- Roof over the two cutting discs of a robotic mower. It carries the blade guard below and keeps grass off the motors.
- Datum: the main spindle, z up from the blades' underside; the second spindle is at (−61, 137).
- Above: a flat metal plate at z 19, with M4 nuts at (−33, −33), (31, −33), (7, 50), (−61, 104) and 5 mm locating holes at (−58, 20), (34, 45).
- Under that plate hang screw heads: on circles of 44 and 30 mm round the spindles, three at radius 40, and two M6 nuts at (−60, 66), (28, 66).
- Below: blades sweep radii of 100 and 45 mm. The main disc reaches z 10.3 outside its hub.
- The guard meets the deck at z 9 and takes 3.5 mm screws just outside both bowls, whose radii are 108 and 53 mm.
- A root can push with 170 N.
- 20,000 a year.

The deck has to enclose two circles of different size and stay stiff while the guard hits roots. I mould it in PP with 30 % glass, which is stiff, takes up little water and holds thread-forming screws.

Two shallow dishes, 108 and 53 mm in radius, are joined by a tunnel. They stand only 10 mm high, from the rim at z 9 to the plate at z 19. The wall is 3.4 mm, and six low ribs stiffen the large dish. They end at z 12.6, 2.3 mm above the disc.

Two pegs place the deck on the metal plate and four screws hold it. Openings clear every head and nut, so the deck lies flat. A collar hangs round the main opening and keeps grass from working in to the shaft.

Six bosses outside the rims take the guard's screws, each tied to its dish by a short rib. Everything opens up or down, so the mould needs no slides.

The part in CadQuery (millimetres):

```python
"""Cutter deck."""

import math
import cadquery as cq

DRAFT = 1.0
PILOT = {2.9: 2.3, 3.5: 2.8, 3.9: 3.1, 4.8: 3.8}  # cored holes for thread-forming screws
BOSS = {2.9: 6.2, 3.5: 7.4, 3.9: 8.2, 4.8: 10.0}
CUTTER, EDGE = (-146, 28), (-207, 165)
DISH_R, EDGE_DISH_R, DISH_RIM, DISH_Z, DISH_WALL = 108, 53, 9, 19, 3.4
MOTOR_Z = 22
CUTTER_PCD = 44
EDGE_PCD = 30
CUP_SCREW_R = 40
LIFT = (-162, 94)
LEG_X = 44


def tan(degrees):
    return math.tan(math.radians(degrees))


def polar(r, degrees, about=(0, 0)):
    return about[0] + r * math.cos(math.radians(degrees)), about[1] + r * math.sin(math.radians(degrees))


def ring_of(r, count, first=0, about=(0, 0)):
    return [polar(r, first + k * 360 / count, about) for k in range(count)]


def outline(x0, x1, y0, y1, r, z=0.0, inset=0.0):
    """The rounded outline at height z, moved in by inset."""
    return (
        cq.Sketch()
        .rect(x1 - x0 - 2 * inset, y1 - y0 - 2 * inset)
        .vertices()
        .fillet(max(r - inset, 0.5))
        .reset()
        .moved(cq.Location(cq.Vector((x0 + x1) / 2, (y0 + y1) / 2, z)))
    )


def prism(corners, z0, z1, draft=DRAFT, inset=0.0):
    """An outline drawn from z0 to z1, narrowing by the draft."""
    return (
        cq.Workplane()
        .placeSketch(outline(*corners, z0, inset), outline(*corners, z1, inset + abs(z1 - z0) * tan(draft)))
        .loft(ruled=True)
    )


def boss(x, y, root, tip, d, draft=0.75):
    """A drafted boss or core pin, d across at its tip."""
    h = abs(tip - root)
    return cq.Workplane(
        obj=cq.Solid.makeCone(d / 2 + h * tan(draft), d / 2, h, cq.Vector(x, y, root), cq.Vector(0, 0, tip - root))
    )


def core_pin(x, y, mouth, end, d):
    """A cored hole that is d across at its mouth and narrows by its draft."""
    return boss(x, y, mouth, end, d - 2 * abs(end - mouth) * tan(0.55), 0.55)


def rib(a, b, root, tip, t, draft=0.6):
    """A drafted rib from a to b, t thick at its tip."""
    length, angle = math.dist(a, b), math.degrees(math.atan2(b[1] - a[1], b[0] - a[0]))
    return (
        prism((0, length, -t / 2, t / 2, 0.6), tip, root, -draft)
        .rotate((0, 0, 0), (0, 0, 1), angle)
        .translate((a[0], a[1], 0))
    )


def turned(points):
    """A half section (r, z) revolved about z."""
    return cq.Workplane("XZ").polyline(points).close().revolve(360, (0, 0, 0), (0, 1, 0))


def lift_pair(reach):
    return [(LIFT[0] + s * reach, LIFT[1]) for s in (-1, 1)]


EDGE_AT = (EDGE[0] - CUTTER[0], EDGE[1] - CUTTER[1])
PINS_AT = [(x - CUTTER[0], y - CUTTER[1]) for x, y in lift_pair(LEG_X)]
CUP_SCREWS = ring_of(CUP_SCREW_R, 3, 30)
DECK_SCREWS, DECK_PEGS = [(-33, -33), (31, -33), (7, 50), (-61, 104)], [(-58, 20), (34, 45)]
EARS = [
    *[((0, 0), DISH_R, a) for a in (40, 180, 255, 325)],
    *[(EDGE_AT, EDGE_DISH_R, a) for a in (10, 220)],
]  # centre, radius and angle of the blade guard's fixings
EAR_SCREWS = [polar(r + 3.8, a, about) for about, r, a in EARS]


def tunnel(z0, z1, t):
    """Between the two dishes."""
    angle = math.degrees(math.atan2(EDGE_AT[1], EDGE_AT[0]))
    return prism((60, math.hypot(*EDGE_AT), -38, 38, 4), z0, z1, 4, t).rotate((0, 0, 0), (0, 0, 1), angle)


def dish(r, t):
    return turned([
        (0, DISH_RIM - 1),
        (r - t, DISH_RIM - 1),
        (r - 0.3 - t, DISH_Z - 3 - 0.4 * t),
        (r - 3.3 - 0.4 * t, DISH_Z - t),
        (0, DISH_Z - t),
    ])


def deck_form(t):
    """Two inverted dishes and the tunnel between them."""
    return (
        dish(DISH_R, t)
        .union(dish(EDGE_DISH_R, t).translate((*EDGE_AT, 0)))
        .union(tunnel(DISH_RIM - 1, DISH_Z - t, t))
    )


ceiling, eye = DISH_Z - DISH_WALL, CUTTER_PCD + 9

hollow = deck_form(DISH_WALL)
for a in range(30, 360, 60):
    hollow = hollow.cut(rib(polar(CUP_SCREW_R + 6, a), polar(DISH_R, a), DISH_Z, ceiling - 3, 2))

below_rim = cq.Workplane().box(260, 330, DISH_RIM, centered=False).translate((-130, -130, 0))
deck = deck_form(0).cut(hollow).cut(below_rim)

# the collar keeps grass off the shaft
collar = cq.Workplane(origin=(0, 0, ceiling - 2.8)).circle(eye / 2 + 2.2).circle(eye / 2).extrude(2.8)
deck = deck.union(collar)
for x, y in DECK_PEGS:
    deck = deck.union(core_pin(x, y, DISH_Z, MOTOR_Z - 0.4, 4.85))

for x, y in EAR_SCREWS:
    deck = deck.union(boss(x, y, DISH_RIM, DISH_Z, BOSS[3.5]))
for about, r, a in EARS:
    deck = deck.union(rib(polar(r - 2.5, a, about), polar(r + 2, a, about), DISH_RIM, DISH_Z - 2.5, 3.4))

holes = [
    ((0, 0), eye),
    (EDGE_AT, EDGE_PCD + 8),
    *[(p, 8) for p in CUP_SCREWS],
    *[(p, 14) for p in PINS_AT],
    *[(p, 4.4) for p in DECK_SCREWS],
]
for p, d in holes:
    deck = deck.cut(boss(*p, DISH_Z, ceiling, d))
for x, y in EAR_SCREWS:
    deck = deck.cut(core_pin(x, y, DISH_RIM, DISH_Z, PILOT[3.5]))

result = deck
```
